- The face of a laboratory instrument's control panel: the user presses eight keys through it, often in gloves.
- It lies in a recess 0.5 deep, 187.4 wide and 102.4 high at the middle. The lower edge bows by 13.5, the upper by 5.5; the corner radii are 15.2 below and 10.2 above.
- Datum: panel centreline, with the recess running from y -54.7 to 47.7.
- Dome switches lie behind it at (±66.5, 14.5), (±66.5, -24.5), (±26, -24.5), (0, -10) and (0, -38.5). Each needs 2.6 N and 0.25 mm of travel. Their buttons stand 0.3 above the recess floor.
- The display shows through an area 83 × 18 centred at (0, 15), already covered by a clear film.
- Wiped with water and 70% ethanol.
- 1,500 a year.

The overlay has to pass a 0.25 mm stroke to each switch without adding much force, so it is a thin film: polycarbonate, 0.3 mm with its adhesive. Lying in the 0.5 recess, its flat area stays 0.2 below the panel and its edge is protected from wiping.

A gloved finger needs to feel the keys. I raise each by 0.4 mm, the four outer ones 16 across and the four inner ones 14.5. The hollow under each key clears the switch's button by 0.1 mm, so the key gives 0.35 mm for the full stroke, within the hollow's 0.4. The sides slope at 45° and the underside follows the top, so the warm film can be drawn over a simple plate without tearing or thinning much. Matched steel press tools would not pay at 1,500 a year.

After forming, the outline and the 83 × 18 window are routed. The window is open because the film behind already closes it, and a second layer would only dim the display. The outline leaves 0.2 mm all round in the recess.

The model, in CadQuery:

```python
"""Keypad overlay."""

import cadquery as cq

KEY_BIG = 16
KEY_SMALL = 14.5
EMBOSS = 0.4
KEYS = [(x, y, KEY_BIG) for y in (14.5, -24.5) for x in (-66.5, 66.5)] + [(x, y, KEY_SMALL) for x, y in ((0, -10), (0, -38.5), (-26, -24.5), (26, -24.5))]
WINDOW, WINDOW_Y = (83, 18), 15  # 20 x 2 characters
FILM = 0.3


def bowed(half, ends, bows, corners, height):
    """A plate with straight sides and a bowed front and back."""
    (front, back), (bow_f, bow_b) = ends, bows
    return (
        cq.Workplane("XY")
        .moveTo(-half, front + bow_f)
        .threePointArc((0, front), (half, front + bow_f))
        .lineTo(half, back - bow_b)
        .threePointArc((0, back), (-half, back - bow_b))
        .close()
        .extrude(height)
        .edges("|Z").edges("<Y").fillet(corners[0])
        .edges("|Z").edges(">Y").fillet(corners[1])
    )


window = (
    cq.Workplane("XY")
    .box(*WINDOW, FILM, centered=(True, True, False))
    .edges("|Z").fillet(0.5)
    .translate((0, WINDOW_Y, 0))
)

result = bowed(93.5, (-54.5, 47.5), (13.5, 5.5), (15, 10), FILM).cut(window)

for x, y, d in KEYS:  # embossed keys
    key = cq.Workplane(obj=cq.Solid.makeCone(d / 2 + EMBOSS, d / 2, EMBOSS))
    result = result.union(key.translate((x, y, FILM))).cut(key.translate((x, y, 0)))
```
